We need the carrying handle at the tail of a 7.5 kg robotic mower, 20,000 a year. It must also report that it is being lifted: it rises 4 mm before it takes the weight, and drops back by itself.

It slides on two upright posts, 116 mm apart. Datum is their lower ends. They are 10 mm thick there and 10.4 mm at 18 mm up. A 15 mm washer closes each post at 0, and fixed stops wait at +22 mm.

The housing's wall stands 18.5 mm ahead of the post axes, and the mower's tail ends 20 mm behind them. An 8 x 3 mm magnet goes 14 mm ahead of the right post's axis and 12.5 mm up, its own axis fore and aft.

Carried nose down, the handle is pulled rearward with 150 N at its middle. Rain, mud and sun.

A U shape gives both posts a sleeve and leaves a bar for the hand. The stops are 22 mm above the washers, so a body 18 mm deep has its 4 mm of rise.

I mould it in PA6-GF30 for toughness. The bar is a channel 15 mm wide, open below, with 3 mm walls and five thin cross ribs. At 150 N its bending stress is 150 × 116 / 4 / 550 = about 8 MPa. A solid bar would only sink and cool slowly.

Nylon swells outdoors, and a sticking handle would report a lift for ever. The bores therefore have about 0.9 mm of play, and taper with the posts.

The magnet drops on edge into a slot in the right leg's end, open at the top. It is glued there, or it would slide out of place when the mower is turned over. Between bar and housing 23 mm remains for the fingers. That is tight in gloves, but the tail allows little more.

The part in build123d (millimetres):

```python
"""Handle. X forward, y left, z up; the posts' lower ends lie at x = -130, y = -58 and 58, z = 114."""

import math
from build123d import *

DRAFT = 1.0  # degrees, on mouldings where no other is given
SIDES = (-1, 1)  # right, left
SENSE_MAGNET = (8, 3)
LID_WALL = 3
HANDLE_AT, HANDLE_Z, HANDLE_DEEP, HANDLE_REAR, HANDLE_FRONT, HANDLE_LEG = (-130, 58), 132, 18, -149, -112.5, 16
HANDLE_POST = 10
HANDLE_MAGNET = (-116, 126.5)


def tan(degrees):
    return math.tan(math.radians(degrees))


def both(spots):
    """Each place (x, y, ...) on the right and on the left."""
    return [(x, side * y, *rest) for x, y, *rest in spots for side in SIDES]


def symmetric(half):
    """A whole outline, anticlockwise, from its left half."""
    return [(x, -y, *rest) for x, y, *rest in half if y] + list(half[::-1])


def oblong(x0, x1, half, r=0, y=0):
    return [(x0, y - half, r), (x1, y - half, r), (x1, y + half, r), (x0, y + half, r)]


def outline(corners, inset=0.0, z=0.0):
    """A closed wire through corners (x, y, radius), anticlockwise, moved inward by inset."""
    spots = [Vector(c[0], c[1], z) for c in corners]
    bends, edges = [], []
    for k, corner in enumerate(corners):
        come, go = (spots[k] - spots[k - 1]).normalized(), (spots[(k + 1) % len(spots)] - spots[k]).normalized()
        turn = math.atan2(come.cross(go).Z, come.dot(go))
        inward = Vector(0, 0, 1).cross(come + go).normalized()
        tip = spots[k] + inward * (inset / math.cos(turn / 2))
        r = max(corner[2] - inset * math.copysign(1, turn), 0.3) if len(corner) > 2 and corner[2] else 0
        leg = r * abs(math.tan(turn / 2))
        bends.append((tip - come * leg, tip + inward * math.copysign(r / math.cos(turn / 2) - r, turn), tip + go * leg, r))
    for k, (start, middle, end, r) in enumerate(bends):
        assert (start - bends[k - 1][2]).dot(spots[k] - spots[k - 1]) > 0, f"no room for the radius at {corners[k]}"
        edges.append(Edge.make_line(bends[k - 1][2], start))
        if r:
            edges.append(Edge.make_three_point_arc(start, middle, end))
    return Wire(edges)


def stack(corners, *levels):
    """A solid through one outline at several levels (z, inset)."""
    return Solid.make_loft([outline(corners, inset, z) for z, inset in levels], ruled=True)


def prism(corners, z0, z1, inset=0.0, draft=DRAFT):
    """An outline drawn from z0 to z1, narrowing by its draft."""
    if not draft:
        return Solid.extrude(Face(outline(corners, inset, z0)), (0, 0, z1 - z0))
    return stack(corners, (z0, inset), (z1, inset + abs(z1 - z0) * tan(draft)))


def turned(*profile, at=(0, 0)):
    """A profile (r, z, fillet) turned about an upright axis."""
    return Solid.revolve(Plane.XZ * Face(outline(profile)), 360, Axis.Z).translate((at[0], at[1], 0))


def post(d, z0, z1, at=(0, 0), draft=DRAFT):
    """A round boss, d across at z0, narrowing toward z1 by its draft."""
    return turned((0, z0), (d / 2, z0), (d / 2 - abs(z1 - z0) * tan(draft), z1), (0, z1), at=at)


def rib(a, b, thick, tip, root, draft=0.6):
    """A drafted rib from a to b in plan, so thick at its tip."""
    way = math.degrees(math.atan2(b[1] - a[1], b[0] - a[0]))
    return prism(oblong(0, math.dist(a[:2], b[:2]), thick / 2), tip, root, draft=-draft).rotate(Axis.Z, way).translate((a[0], a[1], 0))


def cut(*solids):
    add(list(solids), mode=Mode.SUBTRACT)


HANDLE_FOOT = HANDLE_Z - HANDLE_DEEP


def handle_body(depth):
    outer, inner = (HANDLE_AT[1] + side * HANDLE_LEG / 2 for side in (1, -1))
    edge = symmetric([(HANDLE_REAR, outer, 14), (HANDLE_FRONT, outer, 3.5), (HANDLE_FRONT, inner, 3.5), (HANDLE_REAR + 15, inner, 4)])
    return stack(edge, (HANDLE_FOOT - depth, depth), (HANDLE_Z - 1 - depth * 0.7, 0.4 + depth), (HANDLE_Z - depth, 1.4 + depth * 0.7))


def handle_slot(more=0.0):
    """For the magnet, which stands on edge in the end of the right leg."""
    (x, z), (d, thick) = HANDLE_MAGNET, SENSE_MAGNET
    return prism(oblong(x - thick / 2 - 0.05, x + thick / 2 + 0.05, d / 2 + 0.05, y=-HANDLE_AT[1]), z - d / 2, HANDLE_Z + 1, -more, -0.6)


(x, z), (d, thick) = HANDLE_MAGNET, SENSE_MAGNET
with BuildPart() as part:
    add(handle_body(0))
    cut(handle_body(LID_WALL))
    add([rib((HANDLE_REAR + 1.5, y), (HANDLE_REAR + 13.5, y), 1.3, HANDLE_Z - 16, HANDLE_Z - 2.2) for y in range(-40, 41, 20)])
    add([post(HANDLE_LEG - 1.6, HANDLE_FOOT, HANDLE_Z - 2, spot, -0.55) for spot in both([HANDLE_AT])])
    add(prism(oblong(x - thick / 2 - 1.8, HANDLE_FRONT - 1.5, d / 2 + 1.8, y=-HANDLE_AT[1]), z - d / 2 - 2, HANDLE_Z - 2, draft=-0.6))
    cut(handle_slot(), *(post(HANDLE_POST + 0.9, HANDLE_FOOT - 1, HANDLE_Z + 1, spot, -0.55) for spot in both([HANDLE_AT])))

result = part.part
```
